A rear window slides into its place from one side, and two rails keep it there, one above the opening and one below. Please design the rail.

The wall is 1.5 mm mild steel sheet, painted after the rails are on. Its opening is 1,126 mm long and 300 mm high. The acrylic pane measures 1,150 x 324 mm and is nominally 5 mm thick, at most 5.2. It lies flat on the wall's inside. Taking the pane's long edge as the datum, the opening's edge is 12 mm inward. The wall is flat and free for 25 mm outward.

The pane weighs 22 N, and silicone beds it after it is in. It should be able to grow 1 mm past the datum, and the rail should not show in the opening. Yearly need: 300.

The rail has to leave a slot for the pane and a flat to join to the wall, so I bend a Z section from 1 mm sheet. DC01 spot-welds to the mild steel wall and takes the same paint. Laser and press brake make it without a tool of its own; a rolled or extruded section would need one for only 300 a year.

The tongue lies 5.8 mm above the wall. At 5.3 mm it would be too low for a 5.2 mm pane once the rail is painted: 0.08 mm of paint on the wall and as much on the tongue would leave 5.14 mm, and the press brake may take another 0.2 mm. From 5.8 mm, the same paint and bending leave 5.44 mm at worst. The tongue reaches 10 mm over the pane and stops 2 mm short of the opening, out of sight. The step begins 2 mm outside the pane's edge, twice the growth asked for. Beyond it a 12 mm foot lies flat on the wall for the spot welds, and ends 20 mm from the datum.

The length is 1,126 mm, equal to the opening, so the pane is held along its whole visible edge. There are no holes.

The model, in CadQuery:

```python
"""Window rail."""

import math

import cadquery as cq

WINDOW_X = (262, 1388)
PANE_LAP = 12
PANE_T = 5
CLIP_GAP = 2
CLIP_JOG = 6
CLIP_FOOT = 18
CLIP_T = 1


def size_of(span):
    return span[1] - span[0]


def pane_rail(length):
    """A Z section about the pane's edge, with its tongue toward -x"""
    high = PANE_T + 0.8  # room for a pane 0.2 over size, two coats of paint and the press brake's error
    jog_end = CLIP_GAP + CLIP_JOG
    foot_end = CLIP_GAP + CLIP_FOOT
    shift = CLIP_T * math.tan(math.atan2(high, CLIP_JOG) / 2)

    def bends(*corners):
        first, second = (cq.selectors.NearestToPointSelector((x, 0, z)) for x, z in corners)
        return first + second

    return (
        cq.Workplane("XZ")
        .polyline(
            [
                (2 - PANE_LAP, high),
                (CLIP_GAP, high),
                (jog_end, 0),
                (foot_end, 0),
                (foot_end, CLIP_T),
                (jog_end + shift, CLIP_T),
                (CLIP_GAP + shift, high + CLIP_T),
                (2 - PANE_LAP, high + CLIP_T),
            ]
        )
        .close()
        .extrude(length / 2, both=True)
        # Bends have an inside radius of one thickness
        .edges(bends((CLIP_GAP, high), (jog_end + shift, CLIP_T)))
        .fillet(CLIP_T)
        .edges(bends((CLIP_GAP + shift, high + CLIP_T), (jog_end, 0)))
        .fillet(2 * CLIP_T)
    )


result = pane_rail(size_of(WINDOW_X))
```
